- A window right round a mobile robot's base, for infrared sensors. Datum: floor level under the base's centre.
- Above, it is bonded into a ring of 210.3 mm inside radius, whose lower edge lies at z = 94. Further up, the ring slopes inward: its inside leans in by 3 degrees, and is rounded from z = 95.8 on, which leaves 209.9 mm of radius at z = 97.
- Below, it overlaps a skirt of 207.5 mm outside radius that ends at z = 70. The skirt isn't bonded to it.
- A lidar looks out at z = 90 to the front and both sides.
- Two range sensors look out at z = 82, 12 degrees to either side of dead astern. Their seats are bonded to the inside.
- A charging nose 60 mm wide sticks out at the front, up to z = 86.
- It meets splashes, wiping and passing shoes. 100 a year.

The sensors need a clear view almost all the way round, so posts or separate windows would cost them sight. One strip of infrared-clear polycarbonate gives an unbroken window, and PC stands up to kicks.

Between skirt and ring there are 2.8 mm of radius. Sheet 2 mm thick fits with 0.5 mm of play over the skirt and up to 0.3 mm for glue under the ring. The strip is routed about 1.31 m long, since a laser chars PC, and bent hot into a circle, so it needs no mould.

It reaches from z = 66 to 97: 4 mm of overlap sheds splashes over the skirt, and 3 mm goes into the ring, 2.5 mm of it as glue face. The top outer edge has a 0.5 mm chamfer, routed before the strip is bent: at z = 97 the ring's rounding leaves a radius of 209.88 mm, and a square edge, at 210 mm, would run 0.12 mm into it. The chamfer draws the edge in to 209.5 mm there; the tightest spot is at its foot, at z = 96.5, with 0.08 mm left.

The notch for the charging nose is 62 mm wide and ends at z = 86.5. The 10.5 mm left above it keep the strip whole and let the lidar's beam through. The 0.5 mm seam lies dead astern, over 40 mm from either range sensor's axis.

The part in CadQuery (millimetres):

```python
"""Band. The infrared-clear window of lidar and rear sensors, bonded into the ring and notched round the contact block; its seam lies at the rear."""

import cadquery as cq

BAND_R, BAND_T, BAND_Z, BAND_TOP = 208, 2, 66, 97
SHELL_T = 3
RING_R = BAND_R + BAND_T + SHELL_T + 0.3
CONTACT_Z = (42, 76)
CONTACT_W = 60
CONTACT_H = 20


def block(x0, x1, y0, y1, z0, z1):
    return cq.Workplane("XY", origin=(x0, y0, z0)).box(x1 - x0, y1 - y0, z1 - z0, centered=False)


BAND_SEAM, BAND_NOTCH = 0.5, CONTACT_W / 2 + 1

base = cq.Workplane("XY", origin=(0, 0, BAND_Z))

result = (
    base.circle(BAND_R + BAND_T)
    .extrude(BAND_TOP - BAND_Z)
    .faces(">Z")
    .edges()
    .chamfer(0.5)  # clears the rounding inside the ring
    .cut(cq.Workplane("XY", origin=(0, 0, BAND_Z)).circle(BAND_R).extrude(BAND_TOP - BAND_Z))
    .cut(block(0, RING_R, -BAND_NOTCH, BAND_NOTCH, BAND_Z, CONTACT_Z[1] + CONTACT_H / 2 + 0.5))
    .cut(block(-RING_R, 0, -BAND_SEAM / 2, BAND_SEAM / 2, BAND_Z, BAND_TOP))
)
```
